Design the upright that hangs a rover's hub from its cross tube. Heights are above the hub axis and depths inboard from the outboard face, in mm.

- Hub, on the outboard face: spigot 78 × 7 with an O-ring round it, 3.5 deep, six M6 screws on a 90 circle. Brake and encoder, 46 across, reach 25 deep. Their cable leaves inboard through an M16 gland, 20 up.
- Cross tube, 125 up: starts 32 deep, 86 outside, bored 83 for 24; four M6 screws 11 from its end.
- Suspension, on the outboard face: M10 bolts at 125 and 180 up, each through a spacer with a 12.9 × 3 spigot.

The wheel's load, 780 N, acts 130 outboard of the face. Peak drive thrust is 238 N at the ground, 160 below the axis. Outdoors; eight a year, alike left and right.

Bores on two parallel axes, with features on both faces, call for milling from solid. 6061 aluminium keeps this unsprung piece light. The outboard side and outline come first, then plug and boss.

The plate is 32 mm thick, filling the depth up to the tube. Its outline joins a 104 mm circle at the hub to a 90 mm one at the tube, with a 24 mm horn for the upper bolt. A hollow plug, 22 mm long, fills the tube's bore and takes its screws. A 74 mm boss inboard makes a closed room for brake and encoder, with an 8 mm floor for the gland.

A pocket 28 mm deep lightens the middle, leaving a 4 mm web and sides of at least 7.5 mm. Across it the wheel load gives 780 × 152 / 3,660 = 32 MPa, far below yield. Seats of 13 × 3.5 mm locate the spacers.

The part in CadQuery (millimetres):

```python
"""Leg. The hub's axis is z, which points outboard, and x runs up; the outboard face lies at z = -60."""

import math
import cadquery as cq

WHEEL_D = 320
HUB_Z = WHEEL_D / 2
PIVOT_Z = 285
DROP = PIVOT_Z - HUB_Z
LINK_RISE = 55
CLEAR = {3: 3.4, 4: 4.5, 5: 5.5, 6: 6.6, 8: 9, 10: 10.5}

SPINDLE_FLANGE_D = 104
SPINDLE_PCD = 90
HOUSING_Z = -60
SPIGOT_D = 78
SPIGOT_L = 7
LEG_T, LEG_TOP_R, HORN_W = 32, 45, 24
LEG_Z = HOUSING_Z - LEG_T
LEG_BOSS_D, LEG_BOSS_Z, LEG_ROOM_D, LEG_ROOM_Z, GLAND_R = 74, -106, 64, -98, 20
LEG_POCKET = (72, 36, 80, 28, 9)  # middle, length, width, depth, corner
PLUG_D, PLUG_L, PLUG_BORE, PLUG_FLOOR = 83, 22, 64, -81
SPIGOT_SEAT_D, SPIGOT_SEAT_L = 13, 3.5  # where a link spacer is bonded in


def level(z, x=0):
    """A workplane square to the hub's axis."""
    return cq.Workplane("XY", origin=(x, 0, z))


def leg_plate():
    """Two circles and their tangents, with the horn for the upper link."""
    hub_r = SPINDLE_FLANGE_D / 2
    lean = math.asin((hub_r - LEG_TOP_R) / DROP)
    (x0, y0), (x1, y1) = flank = [
        (hub_r * math.sin(lean), hub_r * math.cos(lean)),
        (DROP + LEG_TOP_R * math.sin(lean), LEG_TOP_R * math.cos(lean)),
    ]
    horn = level(LEG_Z, DROP + LINK_RISE / 2).slot2D(LINK_RISE + HORN_W, HORN_W).extrude(LEG_T)
    return (
        level(LEG_Z)
        .moveTo(x0, y0)
        .lineTo(x1, y1)
        .threePointArc((DROP + LEG_TOP_R, 0), (x1, -y1))
        .lineTo(x0, -y0)
        .threePointArc((-hub_r, 0), (x0, y0))
        .close()
        .extrude(LEG_T)
        .union(horn)
        .edges("|Z")
        .filter(lambda e: abs(abs(e.Center().y) - HORN_W / 2) < 0.01 and e.Center().x < DROP + LINK_RISE - 1)
        .fillet(10)
    )


middle, length, width, depth, corner = LEG_POCKET

boss = level(LEG_Z).circle(LEG_BOSS_D / 2).extrude(LEG_BOSS_Z - LEG_Z).faces("<Z").edges().chamfer(1)
plug = level(LEG_Z, DROP).circle((PLUG_D - 0.08) / 2).extrude(-PLUG_L).faces("<Z").edges().chamfer(1)
leg = leg_plate().union(boss).union(plug)

leg = leg.cut(level(PLUG_FLOOR, DROP).circle(PLUG_BORE / 2).extrude(-(LEG_T + PLUG_L)))

step = HOUSING_Z - SPIGOT_L - 0.5
room = (
    cq.Workplane("XZ")
    .polyline([
        (0, HOUSING_Z),
        (SPIGOT_D / 2 + 1, HOUSING_Z),
        (SPIGOT_D / 2, HOUSING_Z - 1),
        (SPIGOT_D / 2, step),
        (LEG_ROOM_D / 2, step),
        (LEG_ROOM_D / 2, LEG_ROOM_Z),
        (0, LEG_ROOM_Z),
    ])
    .close()
    .revolve(360, (0, 0, 0), (0, 1, 0))
)
leg = leg.cut(room)

pocket = (
    level(HOUSING_Z - depth, middle)
    .box(length, width, depth, centered=(True, True, False))
    .edges("|Z")
    .fillet(corner)
)
leg = leg.cut(pocket)

leg = leg.cut(level(HOUSING_Z).polarArray(SPINDLE_PCD / 2, 30, 360, 6).circle(CLEAR[6] / 2).extrude(-LEG_T))

links = [(DROP, 0), (DROP + LINK_RISE, 0)]
# M10 for the arm's spherical bearing and the upper link's rod end
leg = leg.cut(level(HOUSING_Z).pushPoints(links).circle(5).extrude(-LEG_T))
leg = leg.cut(level(HOUSING_Z).pushPoints(links).circle(SPIGOT_SEAT_D / 2).extrude(-SPIGOT_SEAT_L))

leg = leg.cut(level(LEG_ROOM_Z, GLAND_R).circle(8).extrude(-LEG_T))  # M16 x 1.5 for the gland

leg = leg.cut(level(PLUG_FLOOR, DROP).polarArray(22, 0, 360, 6).circle(9).extrude(17))  # for lightness

# M6 screws through the wall of the plug
for angle in (45, 135, 225, 315):
    way = cq.Vector(math.cos(math.radians(angle)), math.sin(math.radians(angle)), 0)
    start = cq.Vector(DROP, 0, LEG_Z - PLUG_L / 2) + way * (PLUG_D / 2)
    screw = cq.Workplane(cq.Plane(origin=start, xDir=(0, 0, 1), normal=way * -1))
    leg = leg.cut(screw.circle(3).extrude((PLUG_D - PLUG_BORE) / 2 + 1.5))

result = leg
```
